At the tail of a quadcopter, one holder carries three antennas under the main plate. Datum: axis of the rear post at the plate's underside, x right, y forward, z up, in mm.

- The post is 3.5 in diameter and knurled from z = 0 to −7. The holder slides on from below.
- It takes two 3 mm receiver tubes, one to each side, and a 4 mm video antenna stem in the middle.
- The plate ends at y = −5.5 and is 2.5 thick.
- A 4.4 mm T antenna lies crosswise at y = −19.8, z = 6.9. Blades 1.8 thick run to it from (±3.8, −0.8) to (±18.3, −16.3), between z = 2.5 and 6.9. Nothing may touch them.
- Leads must leave downward.
- Antennas should resist a pull of 20 N and bend in a crash.
- 5,000 a year, at low tool cost.

A soft part can grip without screws and give in a crash, so the mount is injection moulded in TPU.

Its post bore is 3.3 mm and stretches over the knurl. Below the knurl it opens to 4.2 mm, so only 7 mm of tight bore has to be pushed up the post. The sockets are also 0.2 mm under size, with lead-ins.

The video socket rises at 60°. Its axis then passes the T antenna's at 4.6 mm, and the two radii take 4.2 mm, which leaves 0.4 mm. At 55° they would collide. The tubes rise at 30° and sweep back 20°, and clear the blades by an estimated 0.2 mm.

All three sockets open into one pocket from below, where the leads leave. Their slanted bores would need three side cores, so they are drilled in a jig after moulding. The pull-out force is to be tested.

The model, in CadQuery:

```python
"""Antenna mount."""

from math import cos, radians, sin
import cadquery as cq

DRAFT = 1
POST_D = 3.5
KNURL_L = 7
STRETCH = 0.2  # each bore is this much smaller than what it grips
LEAD_IN = 0.3
CUT_R = 1.2
TUBE_D = 3
VIDEO_STEM_D = 4
MOUNT_H, MOUNT_R, MOUNT_FRONT, MOUNT_L = 10, 4.2, 3.4, 12.4
MOUNT_TAIL_W, MOUNT_CORNER, MOUNT_SLOPE = 7.8, 2.8, (6, 4.5)
MOUNT_RELIEF_D = 4.2  # below the post's knurl, which alone is gripped
VIDEO_SOCKET, VIDEO_RISE, VIDEO_SOCKET_D = (0, -10, -0.9), 60, 5.8
TUBE_SOCKET, TUBE_SOCKET_D = (8.5, -6.7, -2.2), 4.8
TUBE_RISE, TUBE_SWEEP = 30, 20
SOCKET_L, TUBE_DEPTH, WIRE_DEPTH = 7, 5, 9
WIRE_D, WAY, WAY_Y, WAY_H = 1.6, (5.2, 7.8), -7.2, 5.3  # the antenna leads leave downward


def mirrored(half):
    """A whole outline from the points of its right half."""
    return [*half, *[(-x, y) for x, y in reversed(half)]]


def socket_mouth(at, rise, heading):
    """The plane of a socket's mouth; its z looks out along the antenna."""
    return cq.Plane(
        origin=at,
        normal=(cos(radians(rise)) * cos(radians(heading)), cos(radians(rise)) * sin(radians(heading)), sin(radians(rise))),
    )


VIDEO_MOUTH = socket_mouth(VIDEO_SOCKET, VIDEO_RISE, -90)
TUBE_MOUTHS = [socket_mouth(TUBE_SOCKET, TUBE_RISE, -TUBE_SWEEP), socket_mouth((-TUBE_SOCKET[0], *TUBE_SOCKET[1:]), TUBE_RISE, 180 + TUBE_SWEEP)]


def mount_plan():
    outline = mirrored([(MOUNT_TAIL_W / 2, -MOUNT_L), (MOUNT_R, MOUNT_FRONT)])
    return cq.Sketch().polygon([*outline, outline[0]]).vertices().fillet(MOUNT_CORNER).reset()


def mount_slope():
    """What is cut off the mount's tail, round the video antenna's socket."""
    run, fall = MOUNT_SLOPE
    return (
        cq.Workplane("YZ")
        .polyline([(-run - MOUNT_L, -2 * fall), (run - MOUNT_L, 0), (-run - MOUNT_L, 0)])
        .close()
        .extrude(MOUNT_R, both=True)
    )


def mount_way():
    """The pocket from below into which the three sockets open."""
    plan = cq.Sketch().rect(*WAY).vertices().fillet(CUT_R).reset()
    return cq.Workplane("XY", origin=(0, WAY_Y, -MOUNT_H)).placeSketch(plan).extrude(WAY_H, taper=DRAFT)


def mount_blank():
    """The antenna mount before its three sockets are bored."""
    blank = cq.Workplane("XY").placeSketch(mount_plan()).extrude(-MOUNT_H, taper=DRAFT).cut(mount_slope())
    blank = blank.union(cq.Workplane(VIDEO_MOUTH).circle(VIDEO_SOCKET_D / 2).extrude(-SOCKET_L))
    for mouth in TUBE_MOUTHS:
        blank = blank.union(cq.Workplane(mouth).circle(TUBE_SOCKET_D / 2).extrude(-SOCKET_L))
    return (
        blank.cut(mount_way())
        .copyWorkplane(cq.Workplane("XY"))
        .cskHole(POST_D - STRETCH, POST_D + 2 * LEAD_IN, 90)
        .cut(cq.Workplane("XY", origin=(0, 0, -KNURL_L)).circle(MOUNT_RELIEF_D / 2).extrude(-MOUNT_H))
    )


video_d, tube_d = VIDEO_STEM_D - STRETCH, TUBE_D - STRETCH
mount = (
    mount_blank()
    .copyWorkplane(cq.Workplane(VIDEO_MOUTH))
    .cskHole(video_d, video_d + 2 * LEAD_IN, 90, SOCKET_L)
)
for mouth in TUBE_MOUTHS:
    mount = (
        mount.copyWorkplane(cq.Workplane(mouth))
        .cskHole(tube_d, tube_d + 2 * LEAD_IN, 90, TUBE_DEPTH)
        .copyWorkplane(cq.Workplane(mouth))
        .hole(WIRE_D, WIRE_DEPTH)
    )

result = mount
```
